Datum for this contact is the back of its housing's collar; the plug's face is at −41 and the cable on the positive side. It is the 4.0 ± 0.05 pin of a solar connector, 35 A at up to 105 °C.

A test finger can reach in to −30 and must not touch it. The mating socket has a mouth of 3.8 at −23.5 and springs that touch at −24.1. The pin may arrive 0.5 off centre and must still find it. Up to 0.8 of play can draw the two apart, and 2 mm of wipe should remain. In front of the socket, a lip of 4.4 reaches back to −18.5 around the pin.

The housing's neck is 4.2 across, from −9 to −2, with a 5.5 room before it and a 45° funnel behind. The contact goes in from behind and then resists 40 N backward. It takes 6 mm² of fine strands, bare up to x = 9. We use 120,000 a year.

At this volume a die makes the pin from 0.5 strip more cheaply than a lathe from bar. Aged CuCr1Zr gives conductivity and spring. It is rolled to a 4.0 tube and tinned.

The tip lies at −28.6, 1.4 beyond the test finger. Full diameter starts at −27.1, which gives 3.0 mm of wipe, and 2.2 with the play.

The nose is nine petals bent in by 30° to 2.5 across, so it enters the 3.8 mouth from up to 0.65 off centre. The petals are 0.55 wide; at the tube's full 0.74 they would collide at the tip.

Two lances rise 0.6 over 13.5 mm. That slope keeps them low where the lip surrounds them, and they catch 0.5 of the neck's edge.

Trough walls stop in the funnel. Just ahead of them the section falls to 2.8 mm² for 0.5 mm, the narrowest place on the current's way. A B-crimp 6 long holds the strands.

The model, in build123d:

```python
"""Pin contact."""

from math import degrees, pi
from build123d import *

NECK_BACK = -2
MALE_NECK = -9
FACE_X = -41
PIN_D = 4
STRIP_T = 0.5
SEAM_W = 0.3
LEAVES, LEAF_GAP = 9, 0.48  # the tube is slit at its front into the petals of the nose
PIN_TIP, PIN_NOSE_L, PIN_NOSE_DROP = FACE_X + 12.5, 1.2, 0.7  # beyond a test finger in the mouth
PETAL_W = 0.55  # the nose closes to 2.5, and finds the socket's mouth with all play taken up
LEAF_L = 7.5
LANCE_L, LANCE_RISE, LANCE_PLAY = 13.5, 0.6, 0.2  # the lances bear the mating force; a gland on the housing bears a pull on the cable
TUBE_END, STOP_X, WALL_H, WALL_LEAN = NECK_BACK + 0.2, NECK_BACK + 0.7, 2, 90 - 2 * 360 / LEAVES  # the trough's walls stop in the housing's funnel
CRIMP_X = 2
CRIMP_END = 8
CRIMP_W, CRIMP_SIDE, CRIMP_TUCK = 4, 0.35, 0.5  # a B-crimp, closed to 4.9 mm2 on the 6 mm2 core
ON_TOP = (Align.MIN, Align.CENTER, Align.MIN)


def leaf_w(d):
    return pi * (d - STRIP_T) / LEAVES - LEAF_GAP


def contact_tube(d, neck, leaf, width):
    """A rolled tube with its seam on top; leaf: x and drop of a leaf's middle line, from tip to root, and its width."""
    r, root = (d - STRIP_T) / 2, leaf[-1][0] + STRIP_T
    with BuildPart() as part:
        with BuildSketch():
            with BuildLine():
                FilletPolyline(*[(x, r - drop) for x, drop in leaf], (TUBE_END, r), radius=1.5 * STRIP_T)
            trace(line_width=STRIP_T)
        revolve(axis=Axis.X)
        with BuildSketch(Plane.YZ.offset(root)):  # all but the leaves
            Circle(d)
            with PolarLocations(r, LEAVES, start_angle=-90):
                Rectangle(4 * STRIP_T, width, mode=Mode.SUBTRACT)
        extrude(amount=-2 * LEAF_L, mode=Mode.SUBTRACT)
        tip, foot = neck - LANCE_PLAY, neck - LANCE_PLAY - LANCE_L
        with BuildSketch(Plane.YZ.offset(foot)):  # the lances' window
            half = 540 / LEAVES - degrees(leaf_w(d) / 2 / r)
            Polygon((0, 0), *[Vector(0, d).rotate(Axis.Z, angle) for angle in (-half, 0, half)], align=None)
        extrude(amount=LANCE_L + STRIP_T, mode=Mode.SUBTRACT)
        for side in (1, -1):  # a straight lance on each side of the seam
            with BuildSketch(Rot(X=90 - side * 180 / LEAVES) * Pos(Z=-side * leaf_w(d) / 2)):
                Polygon((foot, d / 2 - STRIP_T), (tip, d / 2 - STRIP_T + LANCE_RISE), (tip, d / 2 + LANCE_RISE), (foot, d / 2), align=None)
            extrude(amount=side * (leaf_w(d) + (LEAF_GAP - SEAM_W) / 2))
        with Locations((root, 0, 0)):
            Box(TUBE_END - root, SEAM_W, d, align=ON_TOP, mode=Mode.SUBTRACT)
    return part.part


def trough(x, d, wall, lean=WALL_LEAN):
    """The open section at x: the tube's bottom, and two straight walls that lean out."""
    with BuildSketch(Plane.YZ.offset(x)) as section:
        with BuildLine():
            ends = []
            for r in (d / 2, d / 2 - STRIP_T):
                bottom = CenterArc((0, 0), r, 180 + lean, 180 - 2 * lean)
                ends.append([PolarLine(bottom @ end, wall, angle) @ 1 for end, angle in ((0, 90 + lean), (1, 90 - lean))])
            for pair in zip(*ends):
                Line(*pair)
        make_face()
    return section.sketch.face()


def crimp_section(inset):
    """The B-crimp from outside; a wall's thickness in, the strands that its two wings curl into."""
    with BuildSketch() as section:
        Circle(CRIMP_W / 2 - inset)
        split(bisect_by=Plane.XZ)
        Rectangle(CRIMP_W - 2 * inset, CRIMP_SIDE, align=(Align.CENTER, Align.MIN))
        with Locations((CRIMP_W / 4, CRIMP_SIDE), (-CRIMP_W / 4, CRIMP_SIDE)):
            Circle(CRIMP_W / 4 - inset)
        if inset:
            with Locations((0, CRIMP_SIDE)):
                Rectangle(2 * inset, 2 * CRIMP_TUCK, mode=Mode.SUBTRACT)
    return Plane.YZ.offset(CRIMP_X) * section.face()


def contact(d, neck, leaf, width):
    """The tube, a trough with full walls, and the closed crimp."""
    with BuildPart() as part:
        add(contact_tube(d, neck, leaf, width))
        extrude(trough(TUBE_END, d, leaf_w(d) / 2), STOP_X - TUBE_END, dir=(1, 0, 0))
        loft([trough(STOP_X, d, WALL_H), trough(CRIMP_X, CRIMP_W, WALL_H, lean=0)], ruled=True)
        extrude(crimp_section(0) - crimp_section(STRIP_T), CRIMP_END - CRIMP_X, dir=(1, 0, 0))
    return part.part


PIN = (PIN_D, MALE_NECK, [(PIN_TIP, PIN_NOSE_DROP), (PIN_TIP + PIN_NOSE_L, 0)], PETAL_W)

result = contact(*PIN)
```
